The camera mast turns on a fixed post through two 6805 bearings (25 × 37 × 7). I need the turning sleeve round them. Zero is the lower bearing's underside, up positive.

The bearings lie at 0 to 7 and 13 to 20, with a ring between them; they go in from below. A servo 34 mm across hangs in from above, down to 25. The mast's foot fits round the sleeve with a 43.9 mm bore, and is held by one M3 screw from behind at height 28.

The post's flange is at −7. On it stands a lug 9° wide, pointing backwards, up to −4 and out to 21 mm radius. The mast must stop against it at 171° either way from straight ahead; the servo can push with 2.5 N m. A knock of 50 N may hit the head at height 169. Two a year.

Everything round here shares one axis, so I turn the sleeve from 6061 bar and bore both bearing seats in one chucking. The knock makes 50 × 0.159 = 8 N m, or about 610 N on each bearing at 13 mm centres, so the seats must be true to each other.

The outside is 43.6 mm, an easy fit in the mast. The 37 mm seat ends in a shoulder at 20, and a groove just below zero takes a circlip that holds the stack in. Above the shoulder the bore is 35 mm, which clears the servo, and the wall is 4.3 mm, enough for the M3 cross thread at 28.

The foot reaches down to −6.5. Its last 3 mm are milled away except for a lug 9° wide, pointing ahead. Two 9° lugs meet at 180 − 9 = 171°. The servo's 2.5 N m puts about 127 N on it, around 12 MPa in shear.

CAD program (build123d, mm):

```python
"""Pan sleeve. z = 0 is the lower bearing's underside. Its circlip lies below the bearings, and the post's above them."""

import math
from build123d import *

PAN_RANGE = 170
OVERRUN = 1
END_PLAY = 0.1
MAIN_BEARING = (25, 37, 7)
DECK_TOP = 451
SLEEVE_D = 43.6
PAN_BEARING_Z = 463
SLEEVE_TOP = 497
SLEEVE_SCREW_Z = 491
SPACER_L = 6
BORE_CLIP = (39, 33, 1.5)
POST_FLANGE_T = 5
SLEEVE_LIP_D = 35
PAN_LUG = 3
PAN_SPAN = 2 * MAIN_BEARING[2] + SPACER_L
DOWN = (Align.CENTER, Align.CENTER, Align.MAX)


def polar(r, angle):
    return r * math.cos(math.radians(angle)), r * math.sin(math.radians(angle))


def outline(points, plane=Plane.XY, radius=0):
    """A polygon; a third number rounds that corner, and radius rounds the others."""
    flat = [p[:2] for p in points]
    if sum(a[0] * b[1] - a[1] * b[0] for a, b in zip(flat, flat[1:] + flat[:1])) < 0:
        flat.reverse()
    with BuildSketch(plane) as sketch:
        Polygon(*flat, align=None)
        for p in points:
            if r := p[2] if len(p) > 2 else radius:
                fillet(sketch.vertices().sort_by_distance((p[0], p[1], 0))[0], r)
    return sketch.sketch


def section(*corners):
    """Half the section of a turned piece from (diameter, z); a third number chamfers that corner."""
    ring, points = [Vector(c[0] / 2, c[1]) for c in corners], []
    for k, (corner, p) in enumerate(zip(corners, ring)):
        sides = (ring[k - 1], ring[(k + 1) % len(ring)])
        points += [p + (q - p).normalized() * corner[2] for q in sides] if len(corner) > 2 else [p]
    return outline([(p.X, p.Y) for p in points], Plane.XZ)


def drilled(d, depth):
    Cylinder(d / 2, depth, align=DOWN, mode=Mode.SUBTRACT)


def facing(origin, way):
    """A place whose z points along way."""
    return Plane(origin, z_dir=way).location


def pan_lug(way):
    """The wedge of a pan stop: the post's points back (90) and the sleeve's ahead (-90), so that they meet just past each end of the range."""
    half = (180 - PAN_RANGE - OVERRUN) / 2
    return outline([(0, 0), polar(SLEEVE_D, way - half), polar(SLEEVE_D, way + half)])


SLEEVE_FOOT = DECK_TOP + POST_FLANGE_T + 0.5 - PAN_BEARING_Z

(_, seat, _), (groove, _, clip), top = MAIN_BEARING, BORE_CLIP, SLEEVE_TOP - PAN_BEARING_Z
with BuildPart() as sleeve:
    revolve(section((seat, SLEEVE_FOOT), (SLEEVE_D, SLEEVE_FOOT), (SLEEVE_D, top, 0.7), (SLEEVE_LIP_D, top, 0.5), (SLEEVE_LIP_D, PAN_SPAN), (seat, PAN_SPAN),
                    (seat, 0), (groove, 0), (groove, -clip - END_PLAY), (seat, -clip - END_PLAY)), Axis.Z)
    with BuildSketch(Plane.XY.offset(SLEEVE_FOOT)):
        Circle(SLEEVE_D)
        add(pan_lug(-90), mode=Mode.SUBTRACT)
    extrude(amount=PAN_LUG, mode=Mode.SUBTRACT)
    with Locations(facing((0, SLEEVE_D / 2, SLEEVE_SCREW_Z - PAN_BEARING_Z), (0, 1, 0))):
        drilled(3, 6)

result = sleeve.part
```
